A beam under a mobile robot shares the load of one side between a driven wheel and a castor. It tilts about 6° each way. Datum: its pivot axis, level and across the direction of travel.

- Pivot: a 10 mm shoulder screw between two hangers, 72.2 apart inside. Flanged bushes, 12 outside and 12 long with 1 mm flanges, run on it.
- Driven wheel: its axle block's top lies 10 below the axis, centred 140 ahead. It has two M8 threads, 48 apart along the beam. The wheel runs 65 to one side.
- Castor: plate top also 10 below, swivel 212 behind, its wheel trailing by 30; four 8.2 holes, 61.5 along × 51.5 across.
- Stops: rubber buffers, 20 high and 21 across the top, with M6 × 18 studs, meet a floor plate 45 above the axis.

Design for half the robot on one beam: 560 N at the pivot. Twenty pieces a year.

Wheel block and castor plate lie at one level, so a straight bar will do. I saw it from 70 × 20 flat bar in 6061, 427 long, and then only drill, tap and ream, and face the seats of the bushes' flanges where the bar is too wide.

The width comes from the castor. Its M8 threads are 51.5 apart, and 70 leaves 5 mm of metal outside them; 60 would leave almost none. With the bushes' flanges the bar also fills the gap between the hangers, less 0.1 a side. Flat bar can come half a millimetre over its width, and would then jam there, so both sides are faced round the bore, 20 across, until they are no more than 70 apart. A bar that is a little narrow only adds play. The thickness puts the underside 10 below the axis and leaves 4 mm above and below the 12 mm bore.

The driven wheel takes up to 242/382 of 560 N, or 355 N. At 140 mm that is 50 N m, and at the drilled pivot section it gives 14 MPa. Its 65 mm offset adds 23 N m of twist, which the bushes take.

The buffers' M6 threads lie 140 to each side of the pivot, where the floor plate stops them at 5.8°.

The part in FreeCAD (millimetres):

```python
"""Rocker, about its pivot; forward is -y. The constants along y count from the driven wheel's axle."""

import FreeCAD as App
import Part
from FreeCAD import Vector

CLEAR = {2: 2.4, 2.5: 2.9, 3: 3.4, 4: 4.5, 5: 5.5, 6: 6.6, 8: 9}
UP, DOWN = Vector(0, 0, 1), Vector(0, 0, -1)
REAR_CASTOR_HOLES = (61.5, 51.5)
REAR_CASTOR_Y = 352
ROCKER = (70, 20)
ROCKER_ENDS = (-35, 392)
PIVOT_Y = 140
BUSH = (12, 12, 18, 1)
BUFFER_STUD = (6, 18)


def drilled(at, along, d, depth, sink=0):
    above = at - along * 0.5
    tool = Part.makeCylinder(d / 2, depth + 0.5, above, along)
    if sink:
        tool = tool.fuse(Part.makeCone(sink / 2 + 0.5, d / 2, (sink - d) / 2 + 0.5, above, along))
    return tool


def castor_place(x, y, z):
    """A castor that trails as the robot drives forward."""
    return App.Placement(Vector(x, y, z), App.Rotation(Vector(0, 0, 1), -90))


def rear_castor_seat():
    """Under a rocker, from its pivot."""
    return castor_place(0, REAR_CASTOR_Y - PIVOT_Y, -ROCKER[1] / 2)


def castor_holes():
    long, wide = REAR_CASTOR_HOLES
    return [Vector(sx * long / 2, sy * wide / 2, 0) for sx in (1, -1) for sy in (1, -1)]


def buffer_holes():
    return [drilled(Vector(0, y, ROCKER[1] / 2), DOWN, BUFFER_STUD[0], ROCKER[1]) for y in (-PIVOT_Y, PIVOT_Y)]


def rocker_holes():
    wide, thick = ROCKER
    block = [drilled(Vector(0, y - PIVOT_Y, thick / 2), DOWN, CLEAR[8], thick) for y in (-24, 24)]
    castor = [drilled(rear_castor_seat().multVec(p), UP, 8, thick) for p in castor_holes()]
    bushes = [drilled(Vector(side * wide / 2, 0, 0), Vector(-side, 0, 0), BUSH[0], wide / 2, sink=BUSH[0] + 1) for side in (1, -1)]  # H7, for bushes to ISO 3547
    return bushes + block + castor + buffer_holes()


wide, thick = ROCKER
rocker = Part.makeBox(wide, ROCKER_ENDS[1] - ROCKER_ENDS[0], thick, Vector(-wide / 2, ROCKER_ENDS[0] - PIVOT_Y, -thick / 2))
rocker = rocker.cut(rocker_holes())

result = rocker
Part.show(result)
```
